- Covers a brush holder on the outside of a motor against dust and splashes.
- Must come off by hand for a brush change and go back on many times.
- Datum: a flat, round seat 25 mm across, sunk 2.5 mm into a housing of 82 mm diameter.
- The holder stands on the seat's centre: 19 mm across and 8.5 mm high, with a bead of 19.8 mm at 5 mm height and a 0.5 mm chamfer on top.
- Height available: 19 mm above the seat.
- No live metal is exposed under it, so it need not insulate.
- Warm housing, some oil mist.
- 4,800 a year.

Something that stretches over a bead, seals and resists oil is best pressed from nitrile rubber in one piece.

The hollow is 18.5 mm across on a 19 mm holder, so the skirt grips all round. At 5 mm height it widens to 19.6 mm and closes on the bead with 0.2 mm of squeeze. A flared mouth helps it over the holder's edge.

Outside, the foot is 24 mm across and leaves 0.5 mm round it in the seat. Above a 2.5 mm rim the wall slopes in to 21.5 mm. The roof is 2 mm thick, which brings the cap to 10.5 mm, well inside the height available. Its top edge is rounded by 1.2 mm. A sloping tab on one side reaches 2.3 mm past the rim.

The part in build123d (millimetres):

```python
"""Brush cap."""

from build123d import *

LEAD_IN = 0.5
CAP_D = 24
CAP_TOP_D = 21.5
CAP_RIM = 2.5
CAP_EDGE = 1.2
R_CAP_SEAT = 38.5
R_CAP_TOP = 49
CAP_TAB_AT, CAP_TAB_R, CAP_TAB_TOP_R, CAP_TAB_H = 6, 8.3, 4, 3.5  # a sloping tab toward the rear
HOLDER_COLLAR_D = 19
R_HOLDER_TOP = 47
CAP_GRIP = 0.5
BEAD_D, BEAD_AT, BEAD_GRIP = 19.8, 5, 0.2  # the cap snaps over it


def broken(corners):
    """Corners (diameter, z) or (diameter, z, chamfer) of a turned piece as points (radius, z)."""
    plain = [Vector(c[0] / 2, c[1]) for c in corners]
    points = []
    for k, (corner, here) in enumerate(zip(corners, plain)):
        neighbours = (plain[k - 1], plain[(k + 1) % len(plain)])
        points += [here + (n - here).normalized() * corner[2] for n in neighbours] if len(corner) > 2 else [here]
    return [(p.X, p.Y) for p in points]


def section(corners):
    with BuildSketch(Plane.XZ) as sketch:
        Polygon(*broken(corners), align=None)
    return sketch.sketch


HOLDER_OUT = R_HOLDER_TOP - R_CAP_SEAT
CAP_H, CAP_BORE = R_CAP_TOP - R_CAP_SEAT, HOLDER_COLLAR_D - CAP_GRIP
BRUSH_CAP = [(0, 0), (CAP_D, 0), (CAP_D, CAP_RIM), (CAP_TOP_D, CAP_H), (0, CAP_H)]
CAP_HOLLOW = [
    (0, 0), (CAP_BORE + 2 * LEAD_IN, 0), (CAP_BORE, LEAD_IN), (CAP_BORE, BEAD_AT - LEAD_IN), (BEAD_D - BEAD_GRIP, BEAD_AT), (HOLDER_COLLAR_D - BEAD_GRIP, HOLDER_OUT), (0, HOLDER_OUT)]

with BuildPart() as part:
    revolve(section(BRUSH_CAP), Axis.Z)
    fillet(part.edges().filter_by(GeomType.CIRCLE).sort_by(Axis.Z)[-1], CAP_EDGE)
    with Locations((CAP_TAB_AT, 0, CAP_RIM)):
        Cone(CAP_TAB_R, CAP_TAB_TOP_R, CAP_TAB_H, align=(Align.CENTER, Align.CENTER, Align.MIN))
    revolve(section(CAP_HOLLOW), Axis.Z, mode=Mode.SUBTRACT)

result = part.part
```
